Closes the rear of a small air cylinder and carries an air port. Datum: its outer face, z into the bore.

- The bore is 8.9 mm, narrowing from z 3.2 over a cone, 30° to the axis, to 8.4 mm, where an O-ring 6.5 × 1 mm must seal and be squeezed by a fifth. On the way in, nothing may squeeze it.
- A clip of 0.5 mm wire, 8.5 mm inside, lies from z 0.1 to 0.6 and holds the cap with up to 0.2 mm of play.
- M3 port in the middle, for studs 3 mm long with a 0.5 mm washer, 5.3 mm across, tightened to 0.5 N m. The cap must not turn.
- A screw with a 1 mm dog comes in from one side at z 2.0.
- A rubber stop rests on the inner face at z 5.5: a 4.0 mm hole through a 0.6 mm lip, then 4.7 mm. It must stay on by itself.

7 bar, -10 to 60 °C. 6,000 a year.

Nearly everything here is round, so the cap is turned from 6061-T6 bar and anodised.

The flange is 8.84 mm across and ends in a cone that stops on the bore's cone. Behind it the face drops to 7.7 mm for 0.8 mm, which makes room for the clip and leaves a flat for the port's washer.

The O-ring groove is 6.8 mm across. The ring then measures 8.8 mm, passes the 8.9 mm bore free, and has 0.8 mm for its 1 mm cord in the 8.4 mm seat.

The screw's dog enters a blind hole in the flange, 1.3 mm wide and 0.8 mm deep, outside the O-ring, so it opens no leak. It holds 500 N mm at a 4 mm radius: 125 N.

The rubber stop buttons over a barb 4.7 mm across with a 4.2 mm neck. The port has 3.3 mm of thread and continues at 2.5 mm through the barb.

CAD program (build123d, mm):

```python
"""End cap."""

from math import radians, tan
from build123d import *

M3 = (3, 0.5)
PLAY = 0.06
EDGE = 0.2
LEAD_IN = 0.3
CONE_ANGLE = 30  # to the axis, of the cones that lead the seals in
BORE_D = 8
CAP_Y = 0.7  # the cap's outer face; this, SEAT_Y and KEY_Y are measured from the bore's mouth
CAP_FACE_D = 7.7
CAP_SEAT_D = 8.9
SEAT_Y = 3.9  # start of the cone that leads the gasket in and stops the cap
RELIEF_D = 8.4
CAP_BOSS, CAP_GROOVE, CAP_L = 0.8, 3.7, 5.5
CAP_D = CAP_SEAT_D - PLAY
SPIGOT_D, SPIGOT_NECK, SPIGOT_L, BARB_D = 4.2, 0.6, 1.1, 4.7  # the head bumper buttons over the barb
GASKET_GROOVE_D = 6.8
SEAL_GROOVE_W = 1.3
KEY_Y = 2.7
DOG_HOLE_D, DOG_HOLE_MOUTH, DOG_HOLE_DEPTH = 1.3, 1.6, 0.8  # the dog is tightened on its floor
PORT_THREAD = 3.3


def core_d(thread):
    return thread[0] - thread[1]


def point_l(d, angle=118):
    return d / 2 / tan(radians(angle / 2))


def cone_l(large_d, small_d):
    return point_l(large_d - small_d, 2 * CONE_ANGLE)


def half_section(points):
    """A face of (diameter, z) points, to revolve about Z."""
    with BuildSketch(Plane.XZ) as section:
        with BuildLine():
            Polyline([(d / 2, z) for d, z in points], close=True)
        make_face()
    return section.sketch


def drilling(steps, mouth_d, angle=118):
    """The room of a hole along +Z: steps of (diameter, depth), a countersunk mouth and the drill's point."""
    first, (last, depth) = steps[0][0], steps[-1]
    points = [(0, 0), (mouth_d, 0), (first, (mouth_d - first) / 2)]
    for (d, z), (next_d, _) in zip(steps, steps[1:]):
        points += [(d, z), (next_d, z)]
    with BuildPart() as room:
        revolve(half_section(points + [(last, depth), (0, depth + point_l(last, angle))]), Axis.Z)
    return room.part


def cap_outline():
    """(diameter, z) from the spigot back to the outer face, without the grooves."""
    nose, top, seat = RELIEF_D - PLAY, CAP_L + SPIGOT_L, SEAT_Y - CAP_Y
    return [(BARB_D - 2 * LEAD_IN, top), (BARB_D, top - LEAD_IN), (BARB_D, CAP_L), (nose - 2 * EDGE, CAP_L), (nose, CAP_L - EDGE),
            (nose, seat + cone_l(CAP_SEAT_D, nose)), (CAP_D, seat + cone_l(CAP_SEAT_D, CAP_D)), (CAP_D, 0)]


with BuildPart() as cap:
    revolve(half_section([(0, CAP_L + SPIGOT_L), *cap_outline(), (0, 0)]), Axis.Z)
    with BuildSketch(Plane.XZ):
        for d, z, width in ((CAP_FACE_D, 0, CAP_BOSS), (GASKET_GROOVE_D, CAP_GROOVE, SEAL_GROOVE_W), (SPIGOT_D, CAP_L, SPIGOT_NECK)):
            with Locations((d / 2, z)):
                Rectangle(BORE_D, width, align=Align.MIN)
    revolve(axis=Axis.Z, mode=Mode.SUBTRACT)
    # Port, M3 x 0.5
    add(drilling([(M3[0], PORT_THREAD), (core_d(M3), CAP_L + SPIGOT_L)], M3[0] + EDGE), mode=Mode.SUBTRACT)
    # Hole for the key screw's dog
    with Locations(Plane((CAP_D / 2, 0, KEY_Y - CAP_Y), z_dir=(-1, 0, 0))):
        add(drilling([(DOG_HOLE_D, DOG_HOLE_DEPTH)], DOG_HOLE_MOUTH), mode=Mode.SUBTRACT)

result = cap.part
```
